At the end of each quadcopter arm, a 16 mm tube is gripped between clamp blocks under the motor. The piece wanted closes this stack from below.

From the rotor axis, x along the tube:
- Four M2.5 screws come down at (±21, ±11) mm, each pulling 300 N into a nut of 5 mm across flats under the piece.
- The clamp blocks bear on its upper face, from 18.5 to 23.5 mm each side, over a width of 27 mm.
- Motor screws, M3 with 5.5 mm heads, go up through holes in the tube at (±8, 0). They must pass the piece, head and all.
- Two more motor screws sit at (0, ±9.5). Only their 2.5 mm key has to pass, upright beside the tube.
- Weight at the arm's end should be low. Outdoor use. 12,000 a year.

The screws pull straight through the blocks, so the piece is pressed more than bent. Under a nut, 300 N on about 16 mm² is 19 MPa, which 2 mm phenolic laminate takes flat. It is routed from sheet.

I make it 27.5 mm wide, so that it covers the blocks. The ends lie 25.5 mm inward and 27 mm outward and are bowed to a 45 mm radius.

Two round windows of 11 mm at x = ±10 span 4.5 to 15.5 mm, so a 5.5 mm head at 8 mm passes. They stop short of the blocks, which start at 18.5 mm. For the other pair, slots 4 mm wide lie at y = ±10. They start at 8 mm, level with the tube's side, where the key has to run. A 2.5 mm strip remains between window and slot, and 1.75 mm outside the slot. The openings also save weight.

The part in CadQuery (millimetres):

```python
"""Lower motor plate. A key reaches the motor's 19 mm pair of screws through the side slots, and its 16 mm pair through the windows and the tube."""

import math

import cadquery as cq

PLATE = 2
SCREW_HOLE = 2.7
BOX_W, BOX_BOW, BOX_R = 27.5, 45, 2.5
LOWER_ENDS = (25.5, 27)
BOX_SCREWS = (42, 22)
SIDE_SLOT_Y, SIDE_SLOT_LENGTH, SIDE_SLOT_W = 10, 23, 4
KEY_WINDOW_X, KEY_WINDOW_D = 10, 11


def bowed_strip(back, front):
    """A strip as wide as the motor box, from -back to front, with both ends bowed."""
    half = BOX_W / 2
    sag = BOX_BOW - math.sqrt(BOX_BOW**2 - half**2)
    return (
        cq.Workplane("XY")
        .moveTo(sag - back, -half)
        .lineTo(front - sag, -half)
        .threePointArc((front, 0), (front - sag, half))
        .lineTo(sag - back, half)
        .threePointArc((-back, 0), (sag - back, -half))
        .close()
        .extrude(PLATE)
        .edges("|Z")
        .fillet(BOX_R)
    )


plate = (
    bowed_strip(*LOWER_ENDS)
    .faces(">Z")
    .workplane(origin=(0, 0, PLATE))
    .pushPoints([(0, -SIDE_SLOT_Y), (0, SIDE_SLOT_Y)])
    .slot2D(SIDE_SLOT_LENGTH, SIDE_SLOT_W)
    .cutThruAll()
    .pushPoints([(-KEY_WINDOW_X, 0), (KEY_WINDOW_X, 0)])
    .hole(KEY_WINDOW_D)
    .rarray(*BOX_SCREWS, 2, 2)
    .hole(SCREW_HOLE)
)

result = plate
```
